Four electronics boxes on an underwater vehicle stand clear above its deck, and each needs a support.

Heights are from the deck plate, which is flat aluminium we can weld to. A box is 330 mm wide, 230 high and about 120 deep, and weighs 20 kg full of oil. Its flat back has two M12 threads, 308 mm apart on a level line. On the two forward boxes that line is 650 mm up, and on the two aft ones 505 mm. I want one part for both positions. Take one g in any direction as the load, since the vehicle may roll on deck or be knocked in its cage. Every kilogram has to be floated, so keep it light. 80 a year.

A flat 12 mm plate on edge does the job with one laser cut and a fillet weld along each face of its foot. It has two pairs of 13.5 mm holes, at 505 and 650 mm, so the same plate serves the forward and the aft boxes.

The foot is 220 mm wide. Above it the plate flares to 356 mm, which leaves 17 mm of metal outside the bolt holes. Two triangular windows and an oblong one take out metal that does little and leave a leg down each side.

The hard case is a sideways g, which bends the plate about its thin direction. 196 N at 650 mm gives 117 N m beside the lowest window, where the two legs are together 99 mm wide. That makes about 50 MPa, against some 105 for 6061-T6 near a weld. At the foot it is 127 N m. A 6 mm fillet on one face only would be bent open at its root, at about 190 MPa; one on each face sees about 11. The windows have 15 to 20 mm corners. The plate is welded in and painted with the frame.

CAD program (CadQuery, mm):

```python
"""Hub stand, drawn flat: x runs along its foot and y is up. The foot stands on the deck plate at y = 95, so y is 95 more than a height above the deck."""

import cadquery as cq

CLEAR = {3: 3.4, 4: 4.5, 5: 5.5, 6: 6.6, 8: 9, 10: 11, 12: 13.5, 16: 17.5, 20: 22}
BEAM = 80
DECK_Z = 45  # middle of the 80 mm beams under the deck plate
DECK_TOP = DECK_Z + BEAM / 2
DECK_PLATE_T = 10
FLOOR = DECK_TOP + DECK_PLATE_T
TUB_BOLT_X = 154
STAND_T = 12
STATION_Z = (745, 600)


def oblong(u0, u1, v0, v1):
    return [(u0, v0), (u1, v0), (u1, v1), (u0, v1)]


def prism(corners):
    return cq.Workplane("XY").polyline(corners).close().extrude(STAND_T)


def tub_bolts(middle, heights):
    return [(middle + s * TUB_BOLT_X, z) for s in (-1, 1) for z in heights]


top = STATION_Z[0] + 40
shape = [(-110, FLOOR), (110, FLOOR), (110, 300), (178, 540), (178, top), (-178, top), (-178, 540), (-110, 300)]

plate = (
    prism(shape)
    .edges("|Z")
    .edges(cq.selectors.BoxSelector((-200, 290, 0), (200, 550, STAND_T)))
    .fillet(30)
    .edges("|Z")
    .edges(">Y")
    .fillet(15)
)

windows = [
    ([(-70, 135), (70, 135), (0, 275)], 15),
    ([(0, 315), (125, 545), (-125, 545)], 20),
    (oblong(-115, 115, 590, 745), 20),
]
for corners, radius in windows:
    plate = plate.cut(prism(corners).edges("|Z").fillet(radius))

result = (
    plate.faces(">Z")
    .workplane(origin=(0, 0, STAND_T))
    .pushPoints(tub_bolts(0, STATION_Z))
    .hole(CLEAR[12])
)
```
